Two of these close the ends of a magnet rotor. They give metal to cut away for balancing, and guard the rotor's glass band while it is pushed through the stator.

- Shaft: a steel seat, 42.05 across and 118 long, of which the rotor core takes 110. One disc lies against a 48 mm collar.
- Rotor: magnets out to 98.0, band out to 98.6.
- Stator bore: 100.0.
- The magnets' field must not be short-circuited at the ends.
- Speed 2,000 rpm, temperature up to 120 °C, no slipping.
- Press fits end at 0.1 mm of interference.
- Yearly need: 2,400.

Steel discs would lead the magnets' flux round their ends, so I turn them from aluminium 6061, which is also quick to drill for balance.

Each is 4 mm thick, half of what the core leaves on the seat. At 99.4 mm across it stands 0.4 mm proud of the band all round and clears the stator by 0.3 mm. If the rotor is drawn aside on its way in, the disc touches first and not the glass.

The bore is 41.96, which gives 0.09 mm of interference. At 120 °C aluminium gains about 0.05 mm on the shaft, so the disc still grips. When cold, the bore is stretched by 0.2%, or about 150 MPa, below the alloy's yield. The magnets lie right behind the rim, so a balance hole must stop short of them: a flat-bottomed 5 mm hole, 3 mm deep, takes away 0.16 g.

The part in CadQuery (millimetres):

```python
"""Balance disc."""

import cadquery as cq

SHRINK = 0.05  # interference of steel on steel
WARM_SHRINK = 0.09  # interference of aluminium on the steel shaft: still tight at 120 C
BREAK = 0.5  # lead-in chamfers
CORE_BORE = 42
DISC_D, DISC_T, DISC_BORE = 99.4, 4, CORE_BORE + SHRINK - WARM_SHRINK  # 0.4 proud of the band: the rear disc pilots the rotor through the stack

result = (
    cq.Workplane("XY")
    .circle(DISC_D / 2)
    .circle(DISC_BORE / 2)
    .extrude(DISC_T)
    .faces("<Z or >Z")
    .edges()
    .chamfer(BREAK)
)
```
